- Shows which of 40 directions, 9° apart, a lathe tool post is set to. A pointer notch in a cover turns round it, starting 23 mm from the axis.
- It lies at height 46 on a fixed disc and drops over a 25 mm diameter. A keyway there, 5 mm wide with its floor 11.2 mm from the axis, must keep it from turning.
- A rubber ring of 3 mm cord presses it down, covering it out to about 14.5 mm from the axis. The wall above the ring is at 49.4, and the cord should be squeezed by 10 to 15%.
- The turning cover's top is at 45.8, and a toolholder's screw passes 23.5 mm from the axis.
- Oil, coolant and wiping with rags.
- 3,000 a year.

The marks have to survive oil and rags, so they are engraved, not printed. A flat disc with fine marks is one laser job, cut and engraved from 5052 aluminium sheet and then anodised, with no tool to pay for.

Thickness follows from the ring: 0.8 mm leaves 2.6 mm under the wall, a 13% squeeze on the cord. Marks 0.3 mm deep still leave 0.5 mm of metal.

The outside is 44 mm, which ends just short of the pointer notch and 1.5 mm from the screw. The ticks start at 15.5 mm radius, outside the rubber. There are 40, most of them 2.3 mm long and every fifth 3.5 mm, so the eye can count in steps of 45°.

In the 25.3 mm hole, a tab 4.7 mm wide drops into the keyway with 0.15 mm at each side.

CAD program (CadQuery, mm):

```python
"""Dial. Its underside is at z = 0, which is height 46 on the post; the marks are on top."""

import cadquery as cq

TEETH = 40
DISC_D = 25
KEY_W, KEY_FLOOR = 5, 11.2
TAB_PLAY = 0.15  # the dial's tab lies in the keyway
DIAL_D = 44
DIAL_T = 0.8
DIAL_HOLE = DISC_D + 0.3
TICK_R, TICK_L, LONG_TICK_L, TICK_W, TICK_DEPTH = 15.5, 2.3, 3.5, 0.25, 0.3


def dial_hole():
    tab = cq.Workplane("XY", origin=(0, KEY_FLOOR + 2 * TAB_PLAY, 0)).box(
        KEY_W - 2 * TAB_PLAY, KEY_W, DIAL_T, centered=(True, False, False)
    )
    return cq.Workplane("XY").circle(DIAL_HOLE / 2).extrude(DIAL_T).cut(tab)


def ticks(count, length):
    return (
        cq.Workplane("XY", origin=(0, 0, DIAL_T))
        .polarArray(TICK_R, 0, 360, count)
        .rect(length, TICK_W, centered=(False, True))
        .extrude(-TICK_DEPTH)
    )


result = (
    cq.Workplane("XY")
    .circle(DIAL_D / 2)
    .extrude(DIAL_T)
    .cut(dial_hole())
    .cut(ticks(TEETH, TICK_L))
    .cut(ticks(TEETH // 5, LONG_TICK_L))
)
```
